A drone's stabilised camera hangs from a carrier that rests on four rubber balls above the deck. The balls keep the rotors' vibration out of the picture. Positions are from the camera's vertical axis.

- Balls: on a 39 mm square. Their necks button into 5 mm holes, and their grooves are 1.5 mm long.
- Camera: its base touches the carrier from below. Four M2 screws on 20.3 x 30.9 mm come down from above, the longer side across the aircraft.
- The camera's leads pass down through the middle, over a width of about 14 mm.
- When the balls give, the carrier can sink between ribs and a circuit board, which leave a free square of 51 mm.
- Load: 0.3 kg, and about 80 N in a hard landing.
- It should weigh little, and be stiff next to balls of 1.5 N/mm.
- 1,000 a year, for outdoor use.

All the interfaces lie in one plane, so a flat plate does the job. The balls' grooves set its thickness at 1.5 mm. It is laser-cut from 6061-T6 and anodised, without any tool.

The outline is a 48 mm square with 4.5 mm corners. That leaves 2 mm of metal outside each ball's hole, and 1.5 mm of air to the surroundings on every side.

In a hard landing each ball carries 20 N, 9.4 mm sideways from the line of the camera's screws. The bending there is 187 N mm. About 22 mm of width resists it with 8 mm³, so the stress is near 23 MPa, a tenth of yield.

An 18 mm hole in the middle passes the leads with room to spare. Two slots of 6 x 24 mm, between the balls, take out about 1 g.

CAD program (CadQuery, mm):

```python
"""Damper plate."""

import cadquery as cq

CLEAR = {1.6: 1.8, 2: 2.2, 2.2: 2.4, 2.5: 2.7}  # holes by screw size; the one for M2 is ISO 273 fine
DAMPER_PITCH = 39
DAMPER_NECK = 5
DAMPER_PLATE_T = 1.5
GIMBAL_PITCH = (20.3, 30.9)

windows = (
    cq.Workplane("XY")
    .pushPoints([(-17.5, 0), (17.5, 0)])
    .box(6, 24, DAMPER_PLATE_T, centered=(True, True, False))
    .edges("|Z")
    .fillet(2.8)
)

plate = (
    cq.Workplane("XY")
    .box(DAMPER_PITCH + 9, DAMPER_PITCH + 9, DAMPER_PLATE_T, centered=(True, True, False))
    .edges("|Z")
    .fillet(4.5)
    .faces(">Z")
    .workplane(origin=(0, 0, 0))
    .hole(18)
    .rarray(DAMPER_PITCH, DAMPER_PITCH, 2, 2)
    .hole(DAMPER_NECK)
    .rarray(*GIMBAL_PITCH, 2, 2)
    .hole(CLEAR[2])
    .cut(windows)
)

result = plate
```
